The foot of a show figure is a hollow ABS housing, 2 mm thick, on a flat steel plate with a window from 45 to 95 mm behind the foot's middle. People tread on it with up to 700 N. A lattice of upright ribs supports the deck; yours is the one along the middle, from toe to heel.

Measure lengths from the foot's middle, heights from the plate. The deck's underside is 31 mm up. The housing's inner walls are 110.8 mm from the middle at the plate and lean in by 3°; the inside edge under the deck is rounded by 5 mm. The deck has a round dish, centred 4 mm toward the toes: its underside is a sphere of 145.4 mm radius whose lowest point is 22 mm up. Four ribs, 2 mm thick and as high as yours, cross it at ±56 and ±88.5 mm; they are slotted from below to half their height.

Twenty a year, in a damp place.

The tread has to reach the steel plate without bending the thin deck, so the rib fills the housing's section from wall to wall. It is laser cut from 2 mm ABS, which bonds to the deck and to the other ribs.

It is 30.9 mm high, 0.1 mm short of the deck for glue. Its ends lean by 3° like the walls and stay 0.5 mm clear of them, and its upper corners are rounded by 5 mm.

An arc of 145.5 mm radius is cut from the top edge for the dish. At its lowest, 21.9 mm of rib is left. Over the plate's window the rib bridges 50 mm.

Four slots, 2.2 mm wide, run from half height to the top and lock over the crossing ribs, which keep this thin sheet from folding sideways. The toe-side inner slot leaves only 0.5 mm of flat top edge beside the dish. That makes no weak tip: the arc falls away at just 20°, so 5 mm from the slot the rib is still 29.3 mm high.

CAD program (build123d, mm):

```python
"""Keel rib. The long rib in the middle, which follows the dish."""

import math
from build123d import *

SEAM = 0.5
FIT = 0.2
FOOT_L = 226
FOOT_EDGE = 7
FOOT_DRAFT = 3
FOOT_WALL = 2
FOOT_RIM, DECK_Z = 4, 40
DISH_D, DISH_DEPTH, DISH_Y = 100, 9, -4
SOLE_T = 2
BALLAST_T = 5
POST_D = 14
FOOT_POSTS = 160
RIB_T, RIB_INNER = 2, 56  # crossed ribs under the deck: the inner ones frame the dish, and the outer ones lie against the posts that hold the housing to the steel plate
COATS = 0.1
BALLAST_TOP = SOLE_T + BALLAST_T
DISH_R = (DISH_D**2 / 4 + DISH_DEPTH**2) / (2 * DISH_DEPTH)
DISH_CENTRE_Z = DECK_Z - DISH_DEPTH + DISH_R
TOP = (Align.CENTER, Align.CENTER, Align.MAX)


def tan(degrees):
    return math.tan(math.radians(degrees))


def section(corners, plane=Plane.XZ):
    """A polygon through corners (u, v); a third number rounds that corner."""
    with BuildSketch(plane) as sketch:
        Polygon(*[c[:2] for c in corners], align=None)
        for u, v, *radius in corners:
            if radius:
                fillet(sketch.vertices().sort_by_distance((u, v, 0))[0], radius[0])
    return sketch.sketch


def sink(d, depth):
    """A blind hole, down from each current location."""
    Cylinder(d / 2, depth, align=TOP, mode=Mode.SUBTRACT)


def holes(d, places, z=0, depth=None):
    """Upright holes: right through, or depth down from z."""
    with Locations(*[(x, y, z) for x, y in places]):
        sink(d, depth) if depth else Hole(d / 2)


RIB_H, RIB_OUTER = DECK_Z - FOOT_WALL - COATS - BALLAST_TOP, (FOOT_POSTS + POST_D + RIB_T) / 2 + SEAM
RIBS_AT = (-RIB_OUTER, -RIB_INNER, RIB_INNER, RIB_OUTER)


def foot_rib(across, slots, slot_z):
    """A rib that stands on the ballast, which is the steel plate, and carries the deck from wall to wall. x is its length and y its height; its half-lap slots begin at slot_z"""
    low = across / 2 - FOOT_WALL - SEAM - (BALLAST_TOP - FOOT_RIM) * tan(FOOT_DRAFT)
    high, corner = low - RIB_H * tan(FOOT_DRAFT), FOOT_EDGE - FOOT_WALL
    with BuildPart() as part:
        with BuildSketch():
            add(section([(-low, 0), (low, 0), (high, RIB_H, corner), (-high, RIB_H, corner)], Plane.XY))
            with Locations(*[(x, slot_z) for x in slots]):
                Rectangle(RIB_T + FIT, RIB_H / 2, align=(Align.CENTER, Align.MIN), mode=Mode.SUBTRACT)
        extrude(amount=RIB_T / 2, both=True)
    return part.part


def make_long_rib():
    return foot_rib(FOOT_L, RIBS_AT, RIB_H / 2)


with BuildPart() as part:
    add(make_long_rib())
    holes(2 * (DISH_R + FOOT_WALL + COATS), [(DISH_Y, DISH_CENTRE_Z - BALLAST_TOP)])

result = part.part
```
